Design the tube that brings gas into the liquid trap of a pouch cell vacuum sealer. The gas carries drops of electrolyte. They should land on the cup's wall, and the jet must not stir up what has already collected.

Take the trap's ceiling as datum.

- **Seat:** a 9.00 mm bore, 5 mm deep, in the aluminium ceiling, fed by a 7 mm passage. The tube must stay in it when the cup is taken off each day.
- **Cup:** 30 mm bore, its floor 41 mm below the ceiling. The tube's axis is 6.5 mm off the cup's.
- **Outlet:** a 7 mm hole in the ceiling, 13 mm from the tube's axis.
- **Pool:** may stand 25 mm deep before the cup is emptied; the tube must stay out of it.
- **Flow:** from a hose of 6.5 mm bore, down to -95 kPa, which the tube shouldn't throttle.

There is no load beyond the gas stream. Quantity: 200 a year.

Drops have to leave sideways, so the tube is closed at the bottom and drilled across. It is turned from stainless 303, which stands in electrolyte vapour without a coating.

- **Fit:** 9.04 mm in the 9.00 mm seat is a press fit, so nothing has to be screwed or sealed. A 0.3 mm chamfer starts it.
- **Length:** 18.5 mm, of which 5 mm is in the seat. The end hangs 13.5 mm below the ceiling and 27.5 mm above the cup's floor, 2.5 mm clear of the highest pool.
- **Bore:** 6.8 mm, a little wider than the hose's 6.5 mm, with 1.1 mm of wall left.
- **Cross hole:** 6.2 mm, through both walls. The two openings give 2 x 30 = 60 mm², against 33 mm² in the hose. Their upper edges lie 5.9 mm below the ceiling, so the gas has to turn and rise to reach the outlet.
- **Floor:** 1 mm closes the end and keeps the jet off the pool.

The part in FreeCAD (millimetres):

```python
"""Dip tube. Its closed end throws the drops sideways onto the cup's wall and keeps the jet off the pool. It is drawn from its open end."""

import FreeCAD as App
import Part
from FreeCAD import Vector

DIP_D = 9
DIP_TIGHT = 0.04
DIP_L = 18.5
DIP_BORE = 6.8
DIP_FLOOR = 1
DIP_HOLE = 6.2
DIP_HOLE_Z = 14
DIP_CHAMFER = 0.3
X = Vector(1, 0, 0)

tube = Part.makeCylinder((DIP_D + DIP_TIGHT) / 2, DIP_L, Vector(0, 0, -DIP_L))
top_edges = [e for e in tube.Edges if abs(e.CenterOfMass.z) < 0.001]
tube = tube.makeChamfer(DIP_CHAMFER, top_edges)

bore_depth = DIP_L - DIP_FLOOR
bore = Part.makeCylinder(DIP_BORE / 2, bore_depth, Vector(0, 0, -bore_depth))
tube = tube.cut(bore)

hole = Part.makeCylinder(DIP_HOLE / 2, 2 * DIP_D, Vector(-DIP_D, 0, -DIP_HOLE_Z), X)
tube = tube.cut(hole)

result = tube
Part.show(result)
```
